Four of these per machine, 800 a year, guide the moving ends of a scissor lift. Each sits tight on a 6 mm steel pin and runs in an aluminium rail 8 mm thick, in a slot 10 mm wide and 74.4 mm long with round ends. It has to allow 60.4 mm of travel and then stop the lift against the slot's end with up to 255 N. Between the rail's face and the lift arm beside it are 8.4 mm, which the block should fill so that the arm cannot drift. Normal load is up to 27 N, and 680 N if a car settles on the lift. There will be no lubrication.

Running dry on aluminium calls for acetal. The block is milled, with a tongue that runs in the slot and a flange beside the rail.

The tongue is 14 mm long, which is the slot's length less the travel. Its ends are round like the slot's, so the stop load spreads over a curved face instead of a line. It is 9.8 mm wide; the 0.2 mm of play shrinks once the pin is pressed in and swells it. Under 680 N the flat part, 4.2 × 7.4 mm, carries 22 MPa, well under acetal's strength, and in normal use about 0.9 MPa.

The flange is 8.2 mm thick and leaves 0.1 mm toward rail and arm. The 5.92 mm bore grips the pin along its whole length, with a chamfer at each mouth.

CAD program (CadQuery, mm):

```python
"""Slide block."""

import cadquery as cq

LEAD_IN = 0.4  # the chamfer at the mouth of a seat
SCISSOR_T = 3
RAIL_T = 8
RAIL_SLOT = 10
BUSH_FLANGE = 1
SHIM = 2
PLAY = 0.1
UPPER_RAIL_X = 14
INNER_X = UPPER_RAIL_X + RAIL_T / 2 + SHIM + 2 * PLAY + BUSH_FLANGE  # inner face of the inner arms
OUTER_X = INNER_X + SCISSOR_T + SHIM + 2 * PLAY  # inner face of the outer arms
SHOE_L, SHOE_DEPTH, SHOE_BORE, SHOE_FLANGE = 14, 7.5, 5.92, (16, 14, OUTER_X - UPPER_RAIL_X - RAIL_T / 2 - 2 * PLAY)
SHOE_PLAY = 0.2  # of the tongue in its slot, before the pressed-in pin swells it


# The slide block's flange
flange = (
    cq.Workplane("XY")
    .rect(*SHOE_FLANGE[:2])
    .extrude(-SHOE_FLANGE[2])
    .edges("|Z")
    .fillet(3)
)

# Its tongue that runs in a rail
tongue = cq.Workplane("XY").slot2D(SHOE_L, RAIL_SLOT - SHOE_PLAY).extrude(SHOE_DEPTH)

block = (
    flange.union(tongue)
    .faces(">Z")
    .workplane(origin=(0, 0, 0))
    .hole(SHOE_BORE)
    .faces("<Z or >Z")
    .edges(cq.selectors.RadiusNthSelector(0))
    .chamfer(LEAD_IN)
)

result = block
```
